A boom tube, a beam and a landing leg of an unmanned aircraft meet in one joint. The datum is the beam's end face and the common axis of beam and tube.
- Beam: square aluminium tube, 47 mm inside. The joint may reach 60 mm into it.
- Boom tube: 40 mm outside, starting 60 mm inside the beam and running outward. It must be set in depth and in rotation; for this it has a 3.1 mm hole in its underside, 15 mm from its inner end.
- Leg: axis 45 mm outward, shoulder 62 mm below. Its tenon is 24 mm wide, 46 mm along the boom and 36 mm high, with 10 mm corners and a 2 mm fillet at the foot. An M4 screw crosses it 45 mm below the axis. Legs must be replaceable.
- Landing: 290 N up on the foot, 580 N on a bad one. The foot is 154 mm further outward than the leg's axis.
- Rotor thrust: 150 N, 460 mm outward.
- Volume: 240 a year.

Square, round and oval meet here at right angles. Milled from solid, most of the block would be chips, so I sinter it in nylon.

A 46.6 mm square plug fills the beam for 60 mm. A 40.4 mm bore runs right through for the bonded tube, leaving 3.1 mm at the flats. Outside the beam, a sleeve tapers over 96 mm from square to nearly round, so the tube isn't gripped at a hard edge. A 3.1 mm hole from below takes a dowel that sets the tube's depth and turn.

The leg's socket sits in an oval boss that widens upwards into the sleeve. A bad landing bends it by 580 N × 154 mm = 89 N·m. Over the 36 mm depth the peak pressure is 6 × 89,000 / (24 × 36²) = 17 MPa, against about 45 for nylon. The mouth flares round the tenon's fillet. The M4 screw's head and nut are sunk 3 mm, so a socket head stands out 1 mm and a 5 mm lock nut 2 mm. The nut sits in a hexagon, so one key changes a leg.

The model, in FreeCAD:

```python
"""Leg node. Joins a boom tube to the beam, and holds a leg; a dowel sets the tube's depth and clocks it.

The origin is the middle of the beam, so the beam's end face lies at y = 245; y runs outward along the common axis, and z points up.
"""

import math
import FreeCAD as App
import Part
from FreeCAD import Vector

ROOM = 0.2
CLEAR = {2: 2.4, 2.9: 3.2, 3: 3.4, 4: 4.5, 5: 5.5}  # clearance holes
DOWEL_HOLE = 3.1
BOOM_D = 40
BEAM = 50
BEAM_WALL = 1.5
BEAM_Y = 245
SPIGOT = 60
NODE_DOWEL_Y = 200
NODE_ROWS = ((0, 50, 2.5), (28, 49.5, 9), (62, 47, 19), (96, 43, 21.2))  # y from the beam's end, width, corner radius
LEG_Y = 290
LEG_TOP = -62
LEG_BOLT_Z = -45
LEG_SPIGOT = (24, 46, 36)
LEG_FILLET = 2
LEG_SEAT = 14.5
LEG_ROWS = ((293, 0, 34, 62), (255, 2, 32, 56), (210, 25, 28, 50), (150, 66, 23, 42), (85, 110, 18, 30), (20, 154, 15, 19))


def window(x0, x1, y0, y1, radius):
    edges = []
    corners = ((x1, y0, -1, 1), (x1, y1, -1, -1), (x0, y1, 1, -1), (x0, y0, 1, 1))
    last = Vector(x0 + radius, y0, 0)
    for i, (x, y, sx, sy) in enumerate(corners):
        center = Vector(x + sx * radius, y + sy * radius, 0)
        on_x = Vector(center.x, y, 0)
        on_y = Vector(x, center.y, 0)
        start, end = (on_x, on_y) if i % 2 == 0 else (on_y, on_x)
        k = radius * math.sqrt(0.5)
        middle = center + Vector(-sx * k, -sy * k, 0)
        edges.append(Part.LineSegment(last, start).toShape())
        edges.append(Part.Arc(start, middle, end).toShape())
        last = end
    return Part.Wire(edges)


def bore(d, start, end):
    way = end - start
    return Part.makeCylinder(d / 2, way.Length, start, way)


def bolt_circle(d, count=4, first=45):
    return [(d / 2 * math.cos(math.radians(a)), d / 2 * math.sin(math.radians(a))) for a in range(first, first + 360, 360 // count)]


ALONG_Y = App.Rotation(Vector(-1, 0, 0), Vector(0, 0, 1), Vector(0, 1, 0))
TUBE_START = BEAM_Y - SPIGOT


def along_y(shape, y):
    return shape.transformed(App.Placement(Vector(0, y, 0), ALONG_Y).toMatrix())


def sleeve():
    sections = [along_y(window(-w / 2, w / 2, -w / 2, w / 2, r), BEAM_Y + y) for y, w, r in NODE_ROWS]
    return Part.makeLoft(sections, True, False, False, 8)


def oval(y, z, thickness, chord):
    center = Vector(0, y, z)
    ellipse = Part.Ellipse(center + Vector(0, chord / 2, 0), center + Vector(-thickness / 2, 0, 0), center)
    return Part.Wire([ellipse.toShape()])


def leg_spigot(z, grow=0.0):
    w, l = (v / 2 + grow for v in LEG_SPIGOT[:2])
    return window(-w, w, LEG_Y - l, LEG_Y + l, 10 + grow).translated(Vector(0, 0, z))


inside, (_, _, thickness, chord) = BEAM / 2 - BEAM_WALL - ROOM, LEG_ROWS[0]

spigot = Part.Face(along_y(window(-inside, inside, -inside, inside, 4), TUBE_START)).extrude(Vector(0, SPIGOT, 0))
spigot = spigot.makeChamfer(0.8, [e for e in spigot.Edges if e.CenterOfMass.y < TUBE_START + 0.01])
leg = Part.makeLoft(
    [oval(LEG_Y, z, thickness + dx, chord + dy) for z, dx, dy in ((LEG_TOP, 0, 0), (-40, 1.5, 4), (-12, 7, 24))],
    True, False, False, 8)
node = sleeve().fuse(spigot).removeSplitter().fuse(leg).removeSplitter()

cuts = [bore(BOOM_D + 2 * ROOM, Vector(0, TUBE_START, 0), Vector(0, 2 * BEAM_Y, 0))]
cuts += [bore(7.5, Vector(x, TUBE_START, z), Vector(x, BEAM_Y + 8, z)) for x, z in bolt_circle(51)]
cuts.append(bore(DOWEL_HOLE, Vector(0, NODE_DOWEL_Y, -BEAM), Vector(0, NODE_DOWEL_Y, 0)))
cuts.append(Part.Face(leg_spigot(LEG_TOP, ROOM)).extrude(Vector(0, 0, LEG_SPIGOT[2] + 1)))
cuts.append(Part.makeLoft([leg_spigot(LEG_TOP + z, ROOM + LEG_FILLET - z) for z in (0, LEG_FILLET)], True))
cuts.append(bore(CLEAR[4], Vector(-BEAM, LEG_Y, LEG_BOLT_Z), Vector(BEAM, LEG_Y, LEG_BOLT_Z)))
cuts.append(bore(8, Vector(LEG_SEAT, LEG_Y, LEG_BOLT_Z), Vector(BEAM, LEG_Y, LEG_BOLT_Z)))
hexagon = [Vector(-LEG_SEAT, LEG_Y + y, LEG_BOLT_Z + z) for y, z in bolt_circle(2 * (3.5 + ROOM) / math.cos(math.radians(30)), 6, 0)]
cuts.append(Part.Face(Part.makePolygon(hexagon + hexagon[:1])).extrude(Vector(-20, 0, 0)))

for tool in cuts:
    node = node.cut(tool)

result = node.removeSplitter()
Part.show(result)
```
